Please design the seal between a gripper's housing and its base cover. It lies in a closed bed in the housing, 1.15 mm deep once the cover sits metal to metal. Measured from the cylinder's centre, the bed is a 52.2 x 40.2 mm oval joined with a 52.2 x 36.2 mm rectangle whose corners have 3.3 mm radii. The cylinder's mouth inside it is a 47 x 35 mm oval.

M3 screws pass at (±16.5, ±18), through 3.4 mm holes in the cover. Air passages of 2.5 mm arrive at (±22.5, ±14) and must stay open. The seal sees compressed air up to 8 bar, grease and some oil, and is replaced whenever the cover comes off. We use 100 a year plus spares.

Grease and oily air point to nitrile. The bed fixes the squeeze, so thickness is the real choice: 1.5 mm sheet in 1.15 mm of room is pressed by 0.35 mm, or 23%. That is a firm seal without relying on screw torque.

The outer edge stays 0.1 mm inside the bed. The wall right behind it keeps 8 bar from pushing the rubber out. Round the cylinder's mouth this leaves a land 2.5 mm wide, or 1.6 mm beside the screws.

The screws sit on the edge of the outline, so their 3.4 mm holes become half-round notches. The air holes are 3 mm, a little larger than the passages, so that squeezed rubber doesn't close them. A flat shape like this is cut straight from sheet with no tool, which suits a hundred a year.

The part in build123d (millimetres):

```python
"""Cover gasket."""

from typing import NamedTuple
from build123d import *

LEAD_IN = 0.3


class Bore(NamedTuple):
    """A drilled hole, with the thread (size, depth) and the counterbore (diameter, depth) at its mouth."""
    d: float
    depth: float
    tap: tuple = None
    seat: tuple = None
    lead: float = LEAD_IN


OVAL_LENGTH = 46
OVAL_WIDTH = 34
OVAL_LEAD = 0.5
PORT_X = 22.5
RISER_Y = 14
COVER_LENGTH = 52
COVER_THICK = 4.8
COVER_SCREW_X, COVER_SCREW_Y = 16.5, 18
GASKET_THICK = 1.5
GASKET_LAND = 2.5
GASKET_R = 3.2
GASKET_PORT_D = 3
COVER_CLEAR = Bore(3.4, COVER_THICK, lead=0)


def corners(x, y):
    return [(x, y), (-x, y), (-x, -y), (x, -y)]


def oval(grow, z):
    """The cylinder's outline, larger by grow all round."""
    with BuildSketch(Plane.XY.offset(z)) as sketch:
        SlotOverall(OVAL_LENGTH + 2 * grow, OVAL_WIDTH + 2 * grow)
    return sketch.sketch


def gasket_bed(grow, z):
    """The gasket's outer edge, larger by grow all round."""
    with BuildSketch(Plane.XY.offset(z)) as sketch:
        RectangleRounded(COVER_LENGTH + 2 * grow, 2 * (COVER_SCREW_Y + grow), GASKET_R + grow)
        add(oval(OVAL_LEAD + GASKET_LAND + grow, 0))
    return sketch.sketch


with BuildPart() as part:
    with BuildSketch():
        add(gasket_bed(0, 0))
        add(oval(OVAL_LEAD, 0), mode=Mode.SUBTRACT)
        with Locations(corners(COVER_SCREW_X, COVER_SCREW_Y)):
            Circle(COVER_CLEAR.d / 2, mode=Mode.SUBTRACT)
        with Locations(corners(PORT_X, RISER_Y)):
            Circle(GASKET_PORT_D / 2, mode=Mode.SUBTRACT)
    extrude(amount=GASKET_THICK)

result = part.part
```
